- Keeps exhaust gas at 750 °C off the nose of a turbocharger's bearing housing.
- Datum: the nose's flat end face. The nose is 50.08 mm across and 4 mm high, with a 0.5 mm chamfer. Behind it a flat shoulder extends to 58 mm diameter.
- The back of the 46 mm turbine wheel spins 2.5 mm in front of the datum and floats about 0.1 mm.
- The shaft, with a sprung seal ring up to 19.5 mm across, passes through the middle after the shield is on.
- The nozzle ring later presses on the shoulder from the turbine side. Until then the shield must stay on by itself.
- Make 20,000 a year.

There are only 2.5 mm between the spinning wheel and the housing, so the shield must be thin. I use 0.5 mm stainless 304, set 1 mm behind the wheel. That leaves 1 mm of air in front of the nose, which insulates better than touching metal, and the front gap allows for a pressing's scatter.

The shape is a shallow cup, 51 mm outside and 5.5 mm high, with a flange out to 58 mm. The flange lies on the shoulder, where the nozzle ring can clamp it and keep it tight when hot. The cup's 50 mm inside grips the nose by 0.08 mm and holds until then.

The central hole is 20 mm, just over the open seal ring. At this volume the part is blanked, drawn, trimmed and pierced. The 2 mm outer radii help the sheet to flow, and the nose's chamfer clears them inside.

The part in CadQuery (millimetres):

```python
"""Heat shield. Z = 0 is its turbine-side face, 1.5 mm in front of the nose's end face; Z rises toward the housing."""

import cadquery as cq

BACK_Z = 35.5
SHIELD_D, SHIELD_ROUND = 51, 2
SHIELD_GAP = 1  # behind the turbine; it allows for a pressing's scatter
SHIELD_T = 0.5
SHIELD_HOLE = 20
SHIELD_FLANGE_D = 58
SHIELD_AIR = 1
SHOULDER_Z = 4
SHIELD_Z = BACK_Z + SHIELD_GAP
HOUSING_Z = SHIELD_Z + SHIELD_T + SHIELD_AIR
SHIELD_H = HOUSING_Z + SHOULDER_Z - SHIELD_Z
hole = SHIELD_HOLE
flange = SHIELD_FLANGE_D

outer = SHIELD_D / 2
inner = outer - SHIELD_T
inner_round = SHIELD_ROUND - SHIELD_T

shield = (
    cq.Workplane("XZ")
    .moveTo(hole / 2, 0)
    .lineTo(outer - SHIELD_ROUND, 0)
    .tangentArcPoint((SHIELD_ROUND, SHIELD_ROUND))
    .lineTo(outer, SHIELD_H - SHIELD_ROUND)
    .tangentArcPoint((inner_round, inner_round))
    .lineTo(flange / 2, SHIELD_H - SHIELD_T)
    .lineTo(flange / 2, SHIELD_H)
    .lineTo(inner + SHIELD_ROUND, SHIELD_H)
    .tangentArcPoint((-SHIELD_ROUND, -SHIELD_ROUND))
    .lineTo(inner, SHIELD_ROUND)
    .tangentArcPoint((-inner_round, -inner_round))
    .lineTo(hole / 2, SHIELD_T)
    .close()
    .revolve(360, (0, 0, 0), (0, 1, 0))
)

result = shield
```
